The drone's hull is made in two halves that meet in the plane of its six arms; this is the lower one. Datum: where the arm axes meet, y to the nose. Arms stand every 60° from +x, and each lifts up to 96 N, 775 mm out. Each arm's socket has a 47.6 mm sleeve from 337 to 381 mm out, with M3 threads at 341 mm, 45° either side of straight down. Outside, run flush with the 50 mm arm. A flat deck, 310 mm across, lies inside, 99 mm down. M4 screws pass for legs (±49 and ±71, ±130), camera (±55, −38 and 72), tray (±108, ±86) and socket panel (±88, −116; 0, −146). Openings: 6.5 mm (±92, −88), 12.5 mm (0, 73; −118, 56), 19 mm (−104, −24). A one-sided landing pushes up with 1.5 kN round one leg's screws. At each leg a 2 mm sheet doubler, 62 mm wide, is bonded under the belly from 127 to 175 mm out. Outdoors, in rain; 150 a year.

The half has to be rain cover and structure at once, so it is a skin: 5052 sheet, 1 mm thick, pressed and then welded to the upper half. Every section is widest at the joint plane, so it comes off the tool without undercuts. The weld also lies near the neutral plane when an arm lifts.

The stub ends are 50 mm outside and 48 mm inside, which leaves 0.2 mm of glue all round the sleeve. At 333 mm out the bending is 96 N × 442 mm = 42 N m. The closed 50 × 1 mm ring there has a section modulus of 1,850 mm³, so it works at 23 MPa. Inward the stub flares from 56 mm wide at 300 mm to 72 mm at 265 mm, and then runs into the round hull with a 45 mm blend, to spread that moment into the wall.

The belly is flat to 156 mm radius, just past the deck, and then curves up to 226 mm. The edge stiffens it where the legs push, and the doublers carry their load past the deck's rim, where the skin is single, into the curve.

The model, in build123d:

```python
"""Body. The lower half."""

import functools
import math
from build123d import *

ARMS = 6
ARM_D = 50
GLUE = 0.4  # on a diameter; half as much between machined or moulded faces
M3_CLEAR, M4_CLEAR = 3.4, 4.5
BODY_WALL, WELD_GAP = 1, 0.2
SEAM_Z, BELLY_Z, BELLY_R, HUB_R, SHOULDER_R = 52, -100, 156, 226, 91
STUB_PLAIN, STUB_END = 333, 381
STUB = [(150, 96, -76, 45), (190, 69, -59, 41), (230, 48, -45, 36), (265, 36, -35, 31.5), (300, 28, -28, 27.5)]  # x, half width, bottom, top
ROOT_R = 45
COAMING_R = 205
COAMING_H = 10
COAMING_LEAN = 8.5
COAMING_ROUND = 5
BODY_FLAT = 1.2
HINGE_SEAT_Z = 34
LATCH_SEAT_Z = 24
FITTING_PITCH = 21
HEAD_L = 7
SLEEVE_SCREW_Z, SLEEVE_SCREW_ANGLE = -47, 45  # two screws from below pin stub, socket and contact carrier together
JOINT_X = STUB_END + HEAD_L
LEG_Y = 130
LEG_SOCKET_X = 60
LEG_SCREW_PITCH = 22
RANGER_AT = (-104, -24)
RANGER_LENS = 18
TRAY_POSTS = (216, 172)
PANEL_POSTS = [(-88, -116), (88, -116), (0, -146)]
BUTTON_AT, BUTTON_D = (-118, 56), 12
WHIP_AT = (92, -88)
GIMBAL_Y = 45
PAN_BACK = 28
PAN_Y = GIMBAL_Y - PAN_BACK
MOUNT_PITCH = 110
PORT_AT = (0, 73)
PORT_D = 12
BASE = (Align.CENTER, Align.CENTER, Align.MIN)


def corners(x, y, centre=(0, 0)):
    return [(centre[0] + i * x / 2, centre[1] + j * y / 2) for j in (-1, 1) for i in (-1, 1)]


LEG_SOCKETS = corners(2 * LEG_SOCKET_X, 2 * LEG_Y)
LEG_SCREWS = [(x + side * LEG_SCREW_PITCH / 2, y) for x, y in LEG_SOCKETS for side in (-1, 1)]
MOUNT_POSTS = corners(MOUNT_PITCH, MOUNT_PITCH, (0, PAN_Y))
POSTS_INSIDE = corners(*TRAY_POSTS) + PANEL_POSTS
WHIPS = [WHIP_AT, (-WHIP_AT[0], WHIP_AT[1])]
BELLY_HOLES = [(M4_CLEAR, LEG_SCREWS + MOUNT_POSTS + POSTS_INSIDE), (6.5, WHIPS), (PORT_D + 0.5, [PORT_AT]), (RANGER_LENS + 1, [RANGER_AT]), (BUTTON_D + 0.5, [BUTTON_AT])]
ACROSS, ALONG = [(-FITTING_PITCH / 2, 0), (FITTING_PITCH / 2, 0)], [(0, -FITTING_PITCH / 2), (0, FITTING_PITCH / 2)]


def radial(z, angle, r):
    """A place on a round piece along z, turned from +x; its Z points outward."""
    return Rot(0, 0, angle) * Pos(r, 0, z) * Rot(0, 90, 0)


def seat(line, depth, z, side):
    """A flat for a fitting on the nose (side 1) or the tail (-1) at height z: its Y runs up the skin, its Z out of it."""
    low, high = 0, 1
    for _ in range(20):
        t = (low + high) / 2
        low, high = (t, high) if (line @ t).Y > z else (low, t)
    out = (line % t).rotate(Axis.Z, 90)
    at = line @ t - out * depth
    return Plane((0, side * at.X, at.Y), x_dir=(-side, 0, 0), z_dir=(0, side * out.X, out.Y))


SHOULDER = Edge.make_tangent_arc((HUB_R - SHOULDER_R, SHOULDER_R), (1, 0), (HUB_R, 0))
HINGE_SEAT, LATCH_SEAT = seat(SHOULDER, BODY_FLAT, HINGE_SEAT_Z, 1), seat(SHOULDER, BODY_FLAT, LATCH_SEAT_Z, -1)
BODY_FITTINGS = [(HINGE_SEAT, ACROSS), (LATCH_SEAT, ALONG)]
JOINT = Pos(JOINT_X, 0, 0) * Rot(0, 90, 0)
SLEEVE_SCREWS = [radial(SLEEVE_SCREW_Z, side * SLEEVE_SCREW_ANGLE, ARM_D / 2) for side in (-1, 1)]
STUB_SCREWS = [Rot(0, 0, 360 * k / ARMS) * JOINT * place for k in range(ARMS) for place in SLEEVE_SCREWS]


@functools.cache
def hull(side, wall=0.0, end=STUB_END - GLUE / 2):
    """The upper (side 1) or lower (-1) half of the body as a solid or, given a wall, the room inside it."""
    flank, height = (SHOULDER_R, SHOULDER_R) if side > 0 else (HUB_R - BELLY_R, -BELLY_Z)
    depths = [(x, half, high if side > 0 else -low) for x, half, low, high in STUB] + [(STUB_PLAIN, ARM_D / 2, ARM_D / 2)]
    rings = [Plane.YZ.offset(x) * Wire([Edge.make_ellipse(half - wall, depth - wall, start_angle=-90 * side, end_angle=360 - 90 * side)]) for x, half, depth in depths[:-1]]
    mouth = Plane.YZ.offset(STUB_PLAIN) * Location((0, 0), -90 * side) * Wire.make_circle(ARM_D / 2 - wall)
    ledge, top, sky, rim = SEAM_Z - wall, SEAM_Z + COAMING_H - wall, 2 * SHOULDER_R, STUB_PLAIN
    with BuildPart(mode=Mode.PRIVATE) as part:
        with BuildSketch(Plane.XZ.rotated((0, 0, 180 / ARMS))):
            with BuildLine():
                if side > 0:
                    arc = CenterArc((HUB_R - flank, 0), flank - wall, -90, 180)
                else:
                    arc = EllipticalCenterArc((HUB_R - flank, 0), flank - wall, height - wall, start_angle=-90, arc_size=180)
                Polyline(arc @ 1, (0, height - wall), (0, wall - height), arc @ 0)
            make_face()
        revolve(axis=Axis.Z)
        with PolarLocations(0, ARMS):
            add(Solid.make_loft([*rings, mouth]))
        roots = [e for e in part.edges().filter_by(GeomType.BSPLINE) if e.is_closed and (e @ 0).length < STUB[2][0]]
        fillet(roots, ROOT_R + wall)
        with PolarLocations(0, ARMS):
            add(Solid.extrude(Face(mouth), (end - STUB_PLAIN, 0, 0)))
        split(bisect_by=Plane.XY, keep=Keep.TOP if side > 0 else Keep.BOTTOM)
        if side > 0:
            with BuildSketch(Plane.XZ.rotated((0, 0, 180 / ARMS))) as rebate:
                step = wall * math.tan(math.atan2(COAMING_H, COAMING_LEAN) / 2)
                Polygon((0, top), (COAMING_R - COAMING_LEAN - step, top), (COAMING_R - step, ledge), (rim, ledge), (rim, sky), (0, sky), align=None)
                fillet(rebate.vertices().sort_by_distance((COAMING_R, ledge - 2))[0], COAMING_ROUND - BODY_WALL + wall)
                fillet(rebate.vertices().sort_by_distance((COAMING_R - COAMING_LEAN - 2, top + 2))[0], COAMING_ROUND - wall)
            revolve(axis=Axis.Z, mode=Mode.SUBTRACT)
            for flat, _ in BODY_FITTINGS:
                with Locations(flat.offset(-wall)):
                    Box(70, 60, 10, align=BASE, mode=Mode.SUBTRACT)
    return part.part


with BuildPart() as part:
    add(hull(-1))
    add(hull(-1, BODY_WALL, STUB_END + 1), mode=Mode.SUBTRACT)
    split(bisect_by=Plane.XY.offset(-WELD_GAP / 2), keep=Keep.BOTTOM)
    for d, places in BELLY_HOLES:
        with Locations(*[(x, y, BELLY_Z) for x, y in places]):
            Cylinder(d / 2, 4 * BODY_WALL, mode=Mode.SUBTRACT)
    with Locations(*STUB_SCREWS):
        Cylinder(M3_CLEAR / 2, 4 * BODY_WALL, mode=Mode.SUBTRACT)

result = part.part
```
